Battery and mains terminals of a sealed wall box mount on this plate, 14 mm in front of the box's back, on M4 standoffs at 0, 111, 217 and 334 mm across, 0 up, and at 54, 198 and 334 across, 114 up. From the same first standoff (across/up), insulators bolt on from behind with M10 at 18/26 and 88/26 and with M8 at 18/57.5, 88/57.5 and 88/108.3; M4 screws from the front hold a current sensor at 0.5/90 and 35.5/90, a terminal rail at 214/68 and 314/68 and an earth bar at 220/16 and 332/16; a board stands 18.5 mm off at 113 and 183 across, 12 and 110 up. Installers tighten battery lugs with about 20 N m, the plate must be earthed through its screws, and the room is 398 × 180 mm, reached through a door opening of 352 × 152 mm; 50,000 a year.

Everything sits on one flat plate, so the bay can be built up on the bench and screwed in whole. It measures 347 × 134 mm, just enough to surround the outer fixings, and passes the door opening with 5 mm to spare across and 18 mm up.

The hard load is the lug torque: 20 N m over the 111 mm between two standoffs is 180 N at each, which M4 screws take. Steel of 1.5 mm is stiff enough under it and holds pressed-in nuts. These go in from behind at the sensor, rail and earth bar, so that all their screws are driven from the front. The board gets four pressed-in standoffs.

Galvanised coil needs no paint in a dry box, and its zinc conducts, so toothed washers under the screws earth the plate. The bolts from behind get plain clearance holes of 9 and 11 mm. With no bend in it, the plate is done when it is pierced and blanked.

The part in build123d (millimetres):

```python
"""Terminal plate, seen from the front: x runs across, y up, and its back lies on z = 0.

The first standoff, from which the brief measures, is at (-164, 100).
"""

from build123d import *

def row(middle, pitch, count):
    return [middle + pitch * (k - (count - 1) / 2) for k in range(count)]


def grid(across, up):
    return [(a, b) for b in up for a in across]


def grown(span, by):
    return span[0] - by, span[1] + by, span[2] - by, span[3] + by


def corners(span, inset):
    inner = grown(span, -inset)
    return grid(inner[:2], inner[2:])


def around(spots, pattern):
    return [(a + da, b + db) for a, b in spots for da, db in pattern]


CLEAR = {3: 3.4, 4: 4.5, 5: 5.5, 6: 6.6, 8: 9, 10: 11}
CLINCH_HOLE = {4: 5.4, 5: 6.4}
STANDOFF_D = 7.1
BATTERY_GLANDS = [(70, -146), (70, -76)]
PLUS_Y = BATTERY_GLANDS[1][1]
MINUS_Y = BATTERY_GLANDS[0][1]
BAY_PLATE = (-170, 177, 92, 226)
BAY_T = 1.5
BAY_STANDOFFS = grid((-164, -53, 53, 170), [100]) + grid((-110, 34, 170), [214])
POLE_Z, POLE_BOLT = 126, 10  # a DIN 46235 lug of 95 mm2 comes straight up from its gland, and an M10 bolt holds it to the bar, in an insulator of its own
BATTERY_POLES = grid((PLUS_Y, MINUS_Y), [POLE_Z])
FUSE_Z = 157.5
FUSE_PITCH = 50.8
INSULATORS = [(PLUS_Y, FUSE_Z), (PLUS_Y, FUSE_Z + FUSE_PITCH), (MINUS_Y, FUSE_Z)]
SENSOR_AT = (MINUS_Y, 204)
SENSOR_SCREWS = grid(row(0, 35, 2), [-14])
RAIL_AT = (100, 168)
RAIL_SCREWS = around([RAIL_AT], grid(row(0, 100, 2), [0]))
EARTH_BAR_AT = (112, 116)
EARTH_FIXINGS = grid(row(0, 112, 2), [0])
COM_BOARD = (-58, 26, 105, 217)
COM_STANDOFFS = corners(COM_BOARD, 7)
BAY_NUTS = RAIL_SCREWS + around([EARTH_BAR_AT], EARTH_FIXINGS) + around([SENSOR_AT], SENSOR_SCREWS)


def panel(span, radius=0, mode=Mode.ADD):
    left, right, bottom, top = span
    with Locations(((left + right) / 2, (bottom + top) / 2)):
        if radius:
            RectangleRounded(right - left, top - bottom, radius, mode=mode)
        else:
            Rectangle(right - left, top - bottom, mode=mode)


def discs(spots, d, mode=Mode.ADD):
    with Locations(*spots):
        Circle(d / 2, mode=mode)


def holes(spots, d):
    discs(spots, d, Mode.SUBTRACT)


with BuildPart() as plate:
    with BuildSketch():
        panel(BAY_PLATE, 4)
        holes(BAY_STANDOFFS, CLEAR[4])
        holes(INSULATORS, CLEAR[8])
        holes(BATTERY_POLES, CLEAR[POLE_BOLT])
        holes(BAY_NUTS, CLINCH_HOLE[4])
        holes(COM_STANDOFFS, STANDOFF_D)
    extrude(amount=BAY_T)

result = plate.part
```
